Needed: 5,000 a year of the piece that holds a thruster's motor on the axis of its duct, in the inlet flow. Datum: shaft axis, z = 0 at the duct's inlet, z rising aft.

- Motor: 26 mm body from z = -17.5 to -2.3. Its front has four M3 threads on a 19 mm circle at 45°, two M2.5 threads at ±10.5 mm on y, and a 12 mm bearing and collar.
- Cable lug on the motor: 14 mm wide, at -43°, from z = -9.5 aft, widening from there by 3° a side.
- Duct: four pockets at 0°, 90°, 180° and 270°, open forward, 6.6 mm wide and 33.6 mm out at z = 7, floor at z = 12; radial 2.4 mm countersunk holes at z = 6.
- Propeller hub, 32 mm across, turns from z = -1.5 aft.
- Nose cone, 28.4 mm inside, fits in front. Its two 7.6 mm bosses, round the M2.5 screws, meet the mount, and its rim has three vents, 3 mm apart, at each end of x. A key must reach the collar along x at z = -22.2.
- Load: 40 N both ways and 0.64 N m, under water.

Four struts join a cup to four blocks. That shape is cheap only as a moulding, and polycarbonate keeps its size in water.

The cup takes the motor with 0.06 mm play a side. Its 3 mm web has a 12.8 mm hole for bearing and collar, and clearance holes for the M3 and M2.5 screws. A window open aft lets the cable lug drop in.

The cup sits ahead of the duct, so the struts sweep back at 45°. Each takes 10 N over 13.6 mm. Just outside the hub the section square to the strut is 4.2 × 6.9 mm, with a modulus of about 20 mm³, so it sees 7 MPa from the thrust. The 0.64 N m puts 5.2 N sideways on the end of each strut, 19.2 mm along it: 100 N mm on a modulus of 12 mm³, or 8 MPa. Together they make 11 MPa, and polycarbonate yields at about 60 MPa. They flare where they meet the cup.

The blocks are 6.4 mm wide, tapered to enter the pockets, with 1.7 mm pilots for 2 mm screws. A lip 1.5 mm high centres the nose cone and is broken along x for the key and along y for the nose cone's bosses. The hub's aft face stays 0.8 mm from the propeller.

The part in FreeCAD (millimetres):

```python
"""Motor mount."""

import math
import FreeCAD as App
import Part
from FreeCAD import Vector

DRAFT, SHUT_OFF_DRAFT = 1.0, 3
SLOPE = math.tan(math.radians(DRAFT))
LEAD_IN = 0.4
ARMS = 4
HUB_R = 16
BLOCK_X, BLOCK_LOW_X, BLOCK_WIDE = 30.5, 31.9, 6.4
BLOCK_OUT, BLOCK_LOW, BLOCK_Z, BLOCK_TOP = 33.5, 2.5, 7, 12
STRUT_ROWS = [(14.5, 5.4, 11.2), (17.2, 4.2, 9.8), (30.8, 4, 7.4)]  # x, thickness, chord: flared at the hub
STRUT_TIP_X = STRUT_ROWS[-1][0]
STRUT_SWEEP = math.tan(math.radians(45))
MOUNT_WIDEST = BLOCK_Z - (STRUT_TIP_X - HUB_R) * STRUT_SWEEP
MOUNT_TOP, WEB_TOP, WEB_LOW, WEB_HOLE_R = -2.3, -17.5, -20.5, 6.4
LIP_IN_R, LIP_R, LIP_HIGH = 12.9, 14.1, 1.5
SEAM_R = HUB_R - (MOUNT_WIDEST - WEB_LOW) * SLOPE
PILOT_PLAY = 0.06
GATE_AT, GATE_POST_D = (-10, 0), 2.4
NOSE_SCREW_Y = 10.5
NOSE_BOSS_D = 7.6
NOSE_SCREW_CLEAR = 2.9
VENTS = 3
VENT_PITCH = 3
CSK_LONG = 8
CSK_PILOT = 1.7
CSK_X, CSK_Z, CSK_ROOM = 36.1, 6, 0.8
FLANGE_R = 13
SHOULDER_R, WELL_R, WELL_LOW = 5.2, 11.8, -9.5
MOTOR_CIRCLE, MOTOR_HOLE_ANGLE = 19, 45
MOTOR_SCREW_CLEAR = 3.4
CABLE_Y = -(SHOULDER_R + WELL_R) / 2
WINDOW_ANGLE, WINDOW_WIDE, WINDOW_PLAY = -43, 14, 0.15
Z_AXIS = Vector(0, 0, 1)


def polar(radius, angle):
    return radius * math.cos(math.radians(angle)), radius * math.sin(math.radians(angle))


MOTOR_HOLES = [polar(MOTOR_CIRCLE / 2, MOTOR_HOLE_ANGLE + 90 * k) for k in range(4)]
NOSE_HOLES = [(0, NOSE_SCREW_Y), (0, -NOSE_SCREW_Y)]


def half_section(*points):
    """A section of (radius, z) corners, to be revolved about z."""
    section = [Vector(r, 0, z) for r, z in points]
    return Part.Face(Part.makePolygon(section + section[:1]))


def rectangle(x_low, x_high, wide, z):
    """A level rectangular wire, centred on the x axis."""
    y = wide / 2
    return Part.makePolygon([
        Vector(x_low, -y, z), Vector(x_high, -y, z), Vector(x_high, y, z), Vector(x_low, y, z), Vector(x_low, -y, z)])


def cable_window(play=0.0):
    """The window in the hub that the motor's cable lug fills; it opens toward the outlet."""
    x_low, x_high = -CABLE_Y, -CABLE_Y + FLANGE_R - 2
    wide, low, high = WINDOW_WIDE + 2 * play, WELL_LOW - play, -WELL_LOW
    grow = high * math.tan(math.radians(SHUT_OFF_DRAFT))
    window = Part.makeLoft([
        rectangle(x_low, x_high, wide, low),
        rectangle(x_low - grow, x_high + grow, wide + 2 * grow, low + high)], True, True)
    return window.rotated(Vector(), Z_AXIS, WINDOW_ANGLE)


def mount_strut():
    """One swept strut, with its block and the pilot hole for a duct screw."""
    rows = []
    for x, thick, chord in STRUT_ROWS:
        center = Vector(x, 0, BLOCK_Z - (STRUT_TIP_X - x) * STRUT_SWEEP)
        ellipse = Part.Ellipse(center + Vector(0, 0, chord / 2), center + Vector(0, -thick / 2, 0), center)
        rows.append(Part.Wire(ellipse.toShape()))
    arm = Part.makeLoft(rows, True, True)
    tip_face = max(arm.Faces, key=lambda f: f.CenterOfMass.x)
    tip = tip_face.extrude(Vector(BLOCK_OUT - STRUT_TIP_X - 1, 0, 0))

    shy_low, shy_top = (BLOCK_Z - BLOCK_LOW) * SLOPE, (BLOCK_TOP - BLOCK_Z) * SLOPE
    block = Part.makeLoft([
        rectangle(inner, BLOCK_OUT - shy, BLOCK_WIDE - 2 * shy, z)
        for z, inner, shy in ((BLOCK_LOW, BLOCK_LOW_X, shy_low), (BLOCK_Z, BLOCK_X, 0), (BLOCK_TOP, BLOCK_X + shy_top, shy_top))
    ], True, True)
    block = block.makeChamfer(LEAD_IN, [e for e in block.Edges if e.CenterOfMass.z > BLOCK_TOP - 0.01])

    pilot = Part.makeCylinder(CSK_PILOT / 2, CSK_LONG, Vector(CSK_X - CSK_LONG - CSK_ROOM, 0, CSK_Z), Vector(1, 0, 0))
    return arm.fuse(tip).fuse(block).removeSplitter().cut(pilot)


strut, window = mount_strut(), cable_window(WINDOW_PLAY)
recess_r = FLANGE_R + PILOT_PLAY
mouth_r, top_r = recess_r + (MOUNT_TOP - WEB_TOP) * SLOPE, HUB_R - (MOUNT_TOP - MOUNT_WIDEST) * SLOPE
lip_low = WEB_LOW - LIP_HIGH

# Hub: a cup for the motor base, open in the middle for the collar
hub = half_section(
    (WEB_HOLE_R, WEB_TOP), (recess_r, WEB_TOP), (mouth_r, MOUNT_TOP - LEAD_IN), (mouth_r + LEAD_IN, MOUNT_TOP),
    (top_r, MOUNT_TOP), (HUB_R, MOUNT_WIDEST), (SEAM_R, WEB_LOW), (WEB_HOLE_R, WEB_LOW)).revolve(Vector(), Z_AXIS, 360)
hub = hub.makeFillet(LEAD_IN, [
    e for e in hub.Edges
    if isinstance(e.Curve, Part.Circle) and abs(e.Curve.Radius - recess_r) < 1e-4 and abs(e.Curve.Center.z - WEB_TOP) < 1e-4])

# Lip that centres the nose cone, open at its bosses and at the vents, where a key reaches the set screw
lip = half_section(
    (LIP_IN_R, WEB_LOW), (LIP_R, WEB_LOW), (LIP_R - SLOPE, lip_low + LEAD_IN), (LIP_R - LEAD_IN, lip_low),
    (LIP_IN_R + LIP_HIGH * SLOPE, lip_low)).revolve(Vector(), Z_AXIS, 360)
for long, wide in ((NOSE_BOSS_D + 1, 2 * HUB_R), (2 * HUB_R, VENTS * VENT_PITCH)):
    lip = lip.cut(Part.makeBox(long, wide, LIP_HIGH, Vector(-long / 2, -wide / 2, lip_low)))

# Post that takes the sprue, where its stub meets nothing
post = Part.makeCone(GATE_POST_D / 2, GATE_POST_D / 2 + LIP_HIGH * SLOPE, LIP_HIGH, Vector(*GATE_AT, lip_low))

struts = [strut.rotated(Vector(), Z_AXIS, 360 / ARMS * k) for k in range(ARMS)]
mount = hub.fuse(lip.Solids + [post]).removeSplitter()
mount = mount.fuse(struts).removeSplitter()
mount = mount.cut(window)

holes = [(x, y, MOTOR_SCREW_CLEAR) for x, y in MOTOR_HOLES] + [(x, y, NOSE_SCREW_CLEAR) for x, y in NOSE_HOLES]
mount = mount.cut([Part.makeCylinder(d / 2, WEB_TOP - WEB_LOW, Vector(x, y, WEB_LOW)) for x, y, d in holes])

result = mount.removeSplitter()
Part.show(result)
```
